We need a seal for the upright front seam of a drone's payload door, where rain is driven at it in flight. Each aircraft has two doors and we build ten a year, so 20 pieces.

The door's front edge is a flat flange, 12 mm wide, that follows the fuselage's skin. Opposite stands the fixed nose cover's flat wall, 1 mm away when the door is shut. With x from the centre line and z up, the skin there follows (x/170)^2.8 + ((z - 233)/141)^2.8 = 1, in mm.

The door ends 0.5 mm from the centre line, and the other door, its mirror image, as far beyond it. A strip closes the 1 mm between them, but stops level with their front flanges. At the bottom the seal meets another strip, whose free top lies at z 269.5; the door's lower edge squeezes it to z 269. The door swings up about a lengthwise hinge at its outer edge, so the faces slide past each other as it closes.

The seam is a flat arch of constant gap, so a flat arch of foam fills it. I cut it by laser from EPDM foam sheet: the outline follows the skin exactly, and a straight strip would buckle if it were bent round this curve on edge.

The sheet is 1.5 mm thick against a 1 mm gap. A third of squeeze closes the seam, yet the foam is soft enough to give way as the door slides past the wall.

The band lies from 2 to 8 mm inside the skin. The 2 mm keeps its edge out of the airstream, and the 6 mm width stays on the 12 mm flange. It is cut off square at x -0.25, 0.75 mm beyond the door's edge, and at z 269, level with the door's lower edge.

Both ends are that long to keep rain out. Cut off at the door's edge, x 0.5, the two doors' seals would leave a hole of 1 x 1 mm between them; at x -0.25 they overlap by 0.5 mm and press on each other. Cut off at the lower strip's free top, z 269.5, the foot would only touch it, and the door presses that strip down by 0.5 mm, away from the foot; at z 269 the foot overlaps the strip by that 0.5 mm and presses on it.

The model, in OpenSCAD:

```openscad
// Door front seal.

$fn = 360;

FAR = 2000;
NOSE_Y = 738;
NOSE_Z = 233;
THRUST_Z = 276;
// y, half width, top, height of the widest line, fullness above it
HULL = [
    [NOSE_Y, 0, NOSE_Z, NOSE_Z, 2],
    [712, 44, 274, 234, 2.1],
    [665, 78, 306, 235, 2.3],
    [600, 107, 333, 235, 2.5],
    [450, 147, 361, 234, 2.7],
    [270, 170, 374, 233, 2.8],
    [130, 180, 378, 231, 2.9],
    [0, 184, 376, 230, 2.9],
    [-250, 176, 363, 230, 2.8],
    [-400, 162, 354, 233, 2.6],
    [-550, 137, 344, 242, 2.4],
    [-700, 102, 332, 256, 2.1],
    [-850, 66, 318, 269, 2],
    [-962, 39, 308, 275, 2],
    [-1030, 26, 302, THRUST_Z, 2]
];
SILL_Z = 268;
SEAM_GAP = 1;
NOSE_CUT = 270;
SEAL_T = 1.5;
SEAM_BAND = [2, 8];

function scale_y(y) = sqrt(NOSE_Y - y);
keys = [for (r = HULL) scale_y(r[0])];

function rate(k, c) = (HULL[k + 1][c] - HULL[k][c]) / (keys[k + 1] - keys[k]);

function slope(k, c) =
    k == 0 ? rate(0, c) :
    k == len(HULL) - 1 ? rate(k - 1, c) :
    let (p = rate(k - 1, c), q = rate(k, c))
    p * q > 0 ? 2 * p * q / (p + q) : 0;

// The row at that y, on a smooth curve through the rows that never overshoots them.
function between(y) =
    let (
        at = scale_y(y),
        k = min(max(len([for (v = keys) if (v <= at) v]) - 1, 0), len(HULL) - 2),
        step = keys[k + 1] - keys[k],
        t = (at - keys[k]) / step
    )
    [for (c = [1 : len(HULL[0]) - 1])
        (1 + 2 * t) * pow(1 - t, 2) * HULL[k][c]
        + t * t * (3 - 2 * t) * HULL[k + 1][c]
        + step * t * (1 - t) * ((1 - t) * slope(k, c) - t * slope(k + 1, c))];

// x and z on the upper half of a full oval, at an angle above its widest line.
function oval_point(half, high, mid, full, angle) =
    let (
        c = cos(angle),
        s = sin(angle),
        r = pow(pow(abs(c), full) + pow(abs(s), full), -1 / full)
    )
    [half * r * c, mid + r * s * (high - mid)];

function hull_point(y, angle, inset = 0) =
    let (
        row = between(y),
        lean = (between(y + 0.1) - between(y - 0.1)) / 0.2,
        half = row[0] - inset * norm([1, lean[0]]),
        high = row[1] - inset * norm([1, lean[1]])
    )
    oval_point(half, high, row[2], row[3], angle);

// Points on the arc from a through m to b, without b itself.
function arc(a, m, b) =
    let (
        u = m - a,
        v = b - a,
        centre = a + [v[1] * (u * u) - u[1] * (v * v),
                      u[0] * (v * v) - v[0] * (u * u)] / (2 * cross(u, v)),
        p = a - centre,
        q = b - centre,
        turn = atan2(cross(p, q), p * q),
        n = ceil($fn * abs(turn) / 360)
    )
    [for (i = [0 : n - 1])
        let (w = turn * i / n)
        centre + [p[0] * cos(w) - p[1] * sin(w), p[0] * sin(w) + p[1] * cos(w)]];

// A run of points, joined by arcs.
function arc_run(run) = [
    for (k = [0 : 2 : len(run) - 3]) each arc(run[k], run[k + 1], run[k + 2]),
    run[len(run) - 1]
];

// Foam for an upright seam, lying flat, cut off at the low x and z.
module seam_seal(y, first, last, count, x, z = SILL_Z + SEAM_GAP) {
    step = (last - first) / count;
    outer = [for (k = [0 : count]) hull_point(y, first + k * step, SEAM_BAND[0])];
    inner = [for (k = [0 : count]) hull_point(y, last - k * step, SEAM_BAND[1])];
    linear_extrude(SEAL_T, center = true)
        intersection() {
            polygon(concat(arc_run(outer), arc_run(inner)));
            translate([x, z]) square(FAR);
        }
}

// It runs on past the door's edge and presses on the other door's seal; its foot presses on the strip below
seam_seal(NOSE_CUT, 6, 92, 8, x = (SEAM_GAP - SEAL_T) / 2);
```
